Coins from a game machine fall into a small locked drawer. Its front plate exists; we need the container behind it.

- It slides in a steel sleeve, 72 mm wide, 62 mm high and 110 mm deep inside. Take the sleeve's lower left front corner as datum.
- Coins drop through a hole in the sleeve's lid, 20 to 48 mm from the left and 40 to 100 mm from the front.
- The front plate is 1.5 mm steel and lies against the sleeve's mouth.
- A lock passes through the plate, 31 mm from the left and 43 mm up. Its 35 mm cam turns from pointing right to pointing up, about 15 mm behind the plate, and locks into the lid.
- It must hold 150 coins, 26.5 mm across and 2 mm thick: 1.2 kg.
- It is pulled out and emptied by hand, often.
- Two per machine, 1,200 a year.

With coins coming from above and the cam locking into the lid, the top must stay open. The front plate closes the front. That leaves a floor, two sides and a back, which fold from one laser-cut blank of 1.2 mm DC01 with three bends. The box is welded to its plate, then powder coated.

It is 70 mm wide outside, so it has 1 mm of play on each side for powder and welding errors. It slides on its floor, and at 61 mm high it clears the lid by 1 mm. It uses the full 110 mm of depth.

Inside, that gives 67.6 x 59.8 x 108.8 mm, about 440 cm³. Loose coins fill some 60% of a space, so 150 of them need 150 x 1.1 / 0.6 = 275 cm³. The rest allows for the heap under the hole and for the lock. The cam, pointing right, ends 66 mm from the datum, and the side wall's inner face is at 69.8 mm.

The back is wider above its bend. At the bend's own width of 64.6 mm, sides and back each end 1.5 mm short of the other's inner face, which leaves an upright slot of 1.5 x √2 = 2.1 mm before coating. A 2 mm coin on edge can jam in it or fall through. So the back is 67.2 mm wide, 1.3 mm more on each side; that narrows the slots to 1.5 mm.

The model, in CadQuery:

```python
"""Drawer box. The datum, the sleeve's lower left front corner inside, lies at x = 43, y = 0, z = 19; y runs to the back."""

import cadquery as cq

SKIN = 1.2  # sheet thickness
BEND_R = 1.5
DRAWER_X = (44, 114)
DRAWER_Z = (19, 80)
DRAWER_L = 110
BACK_PLAY = 0.2  # between the back's edges and the sides' inner faces


def block(x, y, z):
    """A block between the given limits in x, y and z."""
    size = [b - a for a, b in (x, y, z)]
    return cq.Workplane("XY", origin=(x[0], y[0], z[0])).box(*size, centered=False)


(left, right), (low, high), zone = DRAWER_X, DRAWER_Z, BEND_R + SKIN

# Floor and sides
sides_y = (0, DRAWER_L - zone)
sides = (
    block((left, right), sides_y, (low, high))
    .edges("|Y and <Z").fillet(zone)
    .cut(
        block((left + SKIN, right - SKIN), sides_y, (low + SKIN, high))
        .edges("|Y and <Z").fillet(BEND_R)
    )
)

# Floor and back
back_x = (left + zone, right - zone)
back = (
    block(back_x, (0, DRAWER_L), (low, high))
    .edges("|X and <Z and >Y").fillet(zone)
    .cut(
        block(back_x, (0, DRAWER_L - SKIN), (low + SKIN, high))
        .edges("|X and <Z and >Y").fillet(BEND_R)
    )
)

# Above its bend the back is wider, so that no coin enters the corners
wide_back = block(
    (left + SKIN + BACK_PLAY, right - SKIN - BACK_PLAY),
    (DRAWER_L - SKIN, DRAWER_L),
    (low + zone, high),
)

result = sides.union(back).union(wide_back)
```
